A small laser rangefinder has to look straight down from one arm of a drone. Design the piece that holds it there. Datum: the arm's axis, which is level.

- Arm: carbon tube, 25 mm outside, not to be drilled or glued.
- The piece is pushed on from the tube's free end, set by hand along the arm and round it, then fixed. It must come off again.
- Rangefinder: 5 g, base 28 x 18 mm and 2 mm thick, long side along the arm, with two 3.4 mm holes 20 mm apart on its long centre line. It is changed now and then.
- A propeller turns above: stay within 35 mm over the axis.
- Shaking at 28 to 47 Hz, outdoors.
- 20 a year.

With a 5 g sensor, grip matters more than strength. I use a slit sleeve drawn tight by one screw, sintered from PA12. It can be turned and shifted until the screw is tightened, and it leaves the tube unmarked.

The sleeve is 28 mm long, to match the sensor's base, and 30 mm outside, which gives a 2.5 mm wall that can flex. A 1.2 mm slit opens one side. Ears above and below it, 4.4 mm thick, carry an M3 screw 17.5 mm from the axis, with a brass insert in the lower ear, since plain nylon threads would wear with repeated setting. Shaking can back a screw out of a brass thread, so this one and the sensor's two get medium thread lock, fresh each time they are set.

Underneath, a seat 24 mm wide, flat over its middle 20 mm, lies 20 mm below the axis. That depth is set by the two inserts for the sensor: their holes are 5.5 mm deep and still leave 2 mm to the bore. The bore has a lead-in at both ends, so it starts easily on the tube.

The part in CadQuery (millimetres):

```python
"""Arm collar. A slit sleeve with a seat for the rangefinder under it."""

import cadquery as cq

SIDES = (-1, 1)
M3_CLEAR = 3.4
INSERT_D = 4
INSERT_HOLE_L = 5.5
LEAD_IN = 0.5
ARM_D = 25
COLLAR_L = 28
COLLAR_D = 30
COLLAR_W = 24
COLLAR_DROP = 20
COLLAR_SCREW_Y = 17.5
COLLAR_EAR = 5
COLLAR_SLIT = 1.2
RANGER_PITCH = 20


def bore(diameter, start, end):
    """A tube's seat along x, with a lead-in at each end."""
    r = diameter / 2
    return (
        cq.Workplane("XY")
        .polyline([(start, 0), (end, 0), (end, r + LEAD_IN), (end - LEAD_IN, r), (start + LEAD_IN, r), (start, r + LEAD_IN)])
        .close()
        .revolve(360, (0, 0), (1, 0))
    )


seat = (
    cq.Workplane("XY", origin=(0, 0, -COLLAR_DROP))
    .box(COLLAR_L, COLLAR_W, 11, centered=(True, True, False))
    .edges("|X")
    .fillet(2)
)
ear = (
    cq.Workplane("XY", origin=(0, COLLAR_SCREW_Y - 3, 0))
    .box(12, 14, 2 * COLLAR_EAR)
    .edges("|Z")
    .fillet(3)
)
slit = cq.Workplane("XY").box(COLLAR_L, COLLAR_D, COLLAR_SLIT, centered=(True, False, True))
screw = cq.Workplane("XY", origin=(0, COLLAR_SCREW_Y, 0))
ranger_inserts = (
    cq.Workplane("XY", origin=(0, 0, -COLLAR_DROP))
    .pushPoints([(s * RANGER_PITCH / 2, 0) for s in SIDES])
    .circle(INSERT_D / 2)
    .extrude(INSERT_HOLE_L)
)

collar = (
    cq.Workplane("YZ")
    .circle(COLLAR_D / 2)
    .extrude(COLLAR_L / 2, both=True)
    .union(seat)
    .union(ear)
    .cut(bore(ARM_D, -COLLAR_L / 2, COLLAR_L / 2))
    .cut(slit)
    .cut(screw.circle(M3_CLEAR / 2).extrude(COLLAR_EAR))
    .cut(screw.circle(INSERT_D / 2).extrude(-COLLAR_EAR))
    .cut(ranger_inserts)
)

result = collar
```
